On a camping tripod the gas canister hangs from one leg. This part joins the canister's valve to the leg, and the user lifts it off to change camp. Distances are from the leg's outer face; heights are from the valve's underside.

- Leg: a rectangular tube with a flat face 29 mm wide. A separate stud with a 4 mm shank hooks into its keyhole, 17.9 mm up.
- Valve: a 16 mm spigot points down from its flat underside. Two M3 threads lie 11.5 mm from its axis, at 145° and 325° from the outward direction.
- The canister is 110 mm across, its axis is parallel to the leg, and it must not push the valve off line.
- The canister's collar comes within 4.5 mm of the valve's underside, and the M3 screws' heads are 1.65 mm high.
- Load: 5 N of canister and valve, plus 20 N from a careless hand.
- Rain; 3,000 a year.

An L of bent strip does it: one leg flat on the tube, the other a shelf under the valve. The canister's radius is 55 mm, so the valve's axis is set 55.1 mm out and the canister just clears the tube until its weight comes on. Its 5 N then tip the shelf by 5 × 54² / (2 × 193,000 × 6.2) ≈ 0.006 rad, which is 0.5 mm at the canister's foot, 85 mm down. So its rim comes to rest on the tube, and that stops the valve's lean at 0.1 mm in 85 mm, under 0.1°. The sums below leave out this support.

The worst place is the bend: 25 N × 54 mm / (22 × 1.5² / 6) ≈ 165 MPa, under the 205 MPa yield of stainless 304. In 1.2 mm sheet it would be about 255 MPa and bend. Thicker sheet would eat into the 4.5 mm above the canister's collar, where 1.5 mm and the screw heads leave 1.35 mm.

The strip is 22 mm wide, within the tube's flat face. It widens to a 30 mm round pad at the valve, with a 16.4 mm eye and two 3.4 mm screw holes.

The upright is 27 mm high, with a 4.1 mm hole into which the stud is welded. Its foot bears on the tube where the bend's round ends, 1.5 mm up, so the stud is pulled with about 25 × 55 / 16.4 = 84 N.

It is laser-cut and bent once.

CAD program (CadQuery, mm):

```python
"""Hanger."""

from math import cos, radians, sin
import cadquery as cq

UPPER_X = 25
KEYSLOT_W = 6
KEYSLOT_Z = -130
CAN_X = 67.6
VALVE_Z = -148
VALVE_TURN = 55
HANGER_T, HANGER_W, HANGER_TOP, HANGER_EYE, HANGER_CORNER = 1.5, 22, -121, 30, 5
STUD_D = 5.8
STUD_SHANK = 4
HANGER_SCREW_R = 11.5
HANGER_SCREW_D = 3
SPIGOT_D = 16


def polar(r, angle):
    return r * cos(radians(angle)), r * sin(radians(angle))


HANGER_REACH, HANGER_H = CAN_X - UPPER_X / 2, HANGER_TOP - VALVE_Z
STUD_Z = KEYSLOT_Z - (KEYSLOT_W - STUD_D) / 2  # at the foot of the keyhole
EYE_HOLES = [(SPIGOT_D + 0.4, (0, 0)), *[(HANGER_SCREW_D + 0.4, polar(HANGER_SCREW_R, VALVE_TURN + a)) for a in (90, -90)]]

# A bent strip with an inside radius of one thickness
hanger = (
    cq.Workplane("XZ")
    .polyline([
        (0, HANGER_H),
        (0, -HANGER_T),
        (HANGER_REACH, -HANGER_T),
        (HANGER_REACH, 0),
        (HANGER_T, 0),
        (HANGER_T, HANGER_H),
    ])
    .close()
    .extrude(HANGER_W / 2, both=True)
    .edges(cq.selectors.NearestToPointSelector((0, 0, -HANGER_T)))
    .fillet(2 * HANGER_T)
    .edges(cq.selectors.NearestToPointSelector((HANGER_T, 0, 0)))
    .fillet(HANGER_T)
    .edges("|X")
    .edges(">Z")
    .fillet(HANGER_CORNER)
)

eye = cq.Workplane("XY", origin=(HANGER_REACH, 0, 0)).circle(HANGER_EYE / 2).extrude(-HANGER_T)
hanger = hanger.union(eye)
for d, at in EYE_HOLES:
    hole = cq.Workplane("XY", origin=(HANGER_REACH, 0, 0)).moveTo(*at).circle(d / 2).extrude(-HANGER_T)
    hanger = hanger.cut(hole)

stud_hole = (
    cq.Workplane("YZ", origin=(0, 0, STUD_Z - VALVE_Z))
    .circle(STUD_SHANK / 2 + 0.05)
    .extrude(HANGER_T)
)
hanger = hanger.cut(stud_hole)

result = hanger
```
